Under the cargo deck of a robot vehicle, the front of the electrical bay is still open. It needs a cover that lets warm air out. Measure forward from the drive axle, sideways from the centreline and up from the ground.

- The deck's underside is at 382. Its outline ends at 605, is 580 wide and has 58 mm corner cuts with a 9.5 mm radius; the cover follows it.
- The base plate lies between 213 and 219, 2 mm inside that outline.
- Two frame girders have their outer faces at ±288.5, with M4 threads 519 forward, at heights 245 and 348.
- The side covers end at 508.5.
- An 80 mm fan blows forward, centred at height 288, from a beam whose front face is at 587. Its open ring measures about 3700 mm², it moves 64 m³/h in free air, and its blades turn unguarded from 577 back. The beam is 400 wide and fills the height between base plate and deck.
- Dry indoor use; 100 a year.

The air sets the openings. Two slots of 212 x 9 mm would give 3780 mm² together, only as much as the fan's own ring, and throttle it: 64 m³/h would pass them at 4.7 m/s, which takes about 37 Pa at sharp edges (flow coefficient 0.6), near the most that such a fan can build up. A finger could also reach through them to the blades, 28 mm behind the cover's face; ISO 13857 asks for 80 mm behind a slot of that width. So the cover has six slots of 212 x 6 mm, at heights 238, 258, 278, 298, 318 and 338: they give 7590 mm², which cuts the loss to about 9 Pa, and need only 10 mm to the blades. They look tidier than a grille, and are cut by laser with the blank.

Air spreads to the slots in the 16.5 mm between beam and cover. That gap is also open at both ends of the beam, 16.5 x 163 mm each or 5380 mm² together, so much of the air would turn back into the bay. Two upright foam strips, 15 mm wide, 20 mm thick and 162 mm long, are stuck inside the cover from height 219 up, 120 mm to either side of the centreline, and close the gap to the beam. They are of soft polyurethane foam, so as not to bulge the thin sheet.

The cover is 1.5 mm DC01 with four bends. Their 8 mm inner radius makes 9.5 mm outside, the same as the deck's corners. It stands from 213 to 381.5 mm, which hides the base plate's edge and leaves 0.5 mm under the deck.

Its ends run back to 509.5, a 1 mm seam from the side covers. Two 4.5 mm holes in each end meet the girders' threads, so no screw shows from the front.

CAD program (FreeCAD, mm):

```python
"""Front skirt."""

import math

import FreeCAD as App
import Part
from FreeCAD import Vector

END, SIDE, CORNER = 605, 290, 58  # upper body: half length, half width, corner cut
SKIN = 1.5
SOFT_BEND = 8
SKIRT_Z = 213
DECK_Z = 390
DECK_T = 8
FRONT_SEAM = 509.5
VENT_L, VENT_W, VENT_Z = 212, 6, (238, 258, 278, 298, 318, 338)  # too narrow for a finger to reach the fan
GIRDER_TOP = DECK_Z - DECK_T
CLEAR = {2.5: 2.9, 3: 3.4, 4: 4.5, 5: 5.5, 6: 6.6, 8: 9, 10: 11}
Y = Vector(0, 1, 0)


def outline(corners, z):
    """A closed face at height z; a corner's third number is its radius."""
    points = [Vector(c[0], c[1], z) for c in corners]
    bends = []
    for i, c in enumerate(corners):
        p = points[i]
        if len(c) == 2:
            bends.append((p,))
            continue
        r = c[2]
        u = (points[i - 1] - p).normalize()
        v = (points[(i + 1) % len(points)] - p).normalize()
        half = u.getAngle(v) / 2
        reach = r / math.tan(half)
        middle = p + (u + v).normalize() * (r / math.sin(half) - r)
        bends.append((p + u * reach, middle, p + v * reach))
    edges = []
    for a, b in zip(bends, bends[1:] + bends[:1]):
        if len(a) == 3:
            edges.append(Part.Arc(*a).toShape())
        edges.append(Part.LineSegment(a[-1], b[0]).toShape())
    return Part.Face(Part.Wire(edges))


def mirrored(half):
    """The corners of one half, and their mirror images across the first axis."""
    return half + [(c[0], -c[1], *c[2:]) for c in reversed(half) if c[1]]


def slot(x, z, length, width, depth):
    """A slot along y, centred at y = 0, cut from x toward +x."""
    r = width / 2
    y = length / 2 - r
    edges = [
        Part.LineSegment(Vector(x, -y, z - r), Vector(x, y, z - r)),
        Part.Arc(Vector(x, y, z - r), Vector(x, y + r, z), Vector(x, y, z + r)),
        Part.LineSegment(Vector(x, y, z + r), Vector(x, -y, z + r)),
        Part.Arc(Vector(x, -y, z + r), Vector(x, -y - r, z), Vector(x, -y, z - r)),
    ]
    return Part.Face(Part.Wire([e.toShape() for e in edges])).extrude(Vector(depth, 0, 0))


FRONT_SKIRT_SCREWS = [(FRONT_SEAM + 9.5, z) for z in (245, 348)]


def upper_plan(inset, r):
    """The corners of the upper body at its right side, from the seam to the front."""
    end, side, cut = END - inset, SIDE - inset, CORNER - (2 - math.sqrt(2)) * inset
    return [(FRONT_SEAM, -side), (end - cut, -side, r), (end, cut - side, r)]


outer = mirrored(upper_plan(0, SOFT_BEND + SKIN))
inner = mirrored(upper_plan(SKIN, SOFT_BEND))
skirt = outline(outer + inner[::-1], SKIRT_Z).extrude(Vector(0, 0, GIRDER_TOP - 0.5 - SKIRT_Z))

for z in VENT_Z:
    skirt = skirt.cut(slot(END - 2 * SKIN, z, VENT_L, VENT_W, 3 * SKIN))

# Each screw hole goes through both sides
for x, z in FRONT_SKIRT_SCREWS:
    skirt = skirt.cut(Part.makeCylinder(CLEAR[4] / 2, 2 * SIDE + 2, Vector(x, -SIDE - 1, z), Y))

# Two soft foam strips, 15 x 20 x 162, are stuck inside at y = -120 and 120, from z = 219 up; they aren't drawn
result = skirt
Part.show(result)
```
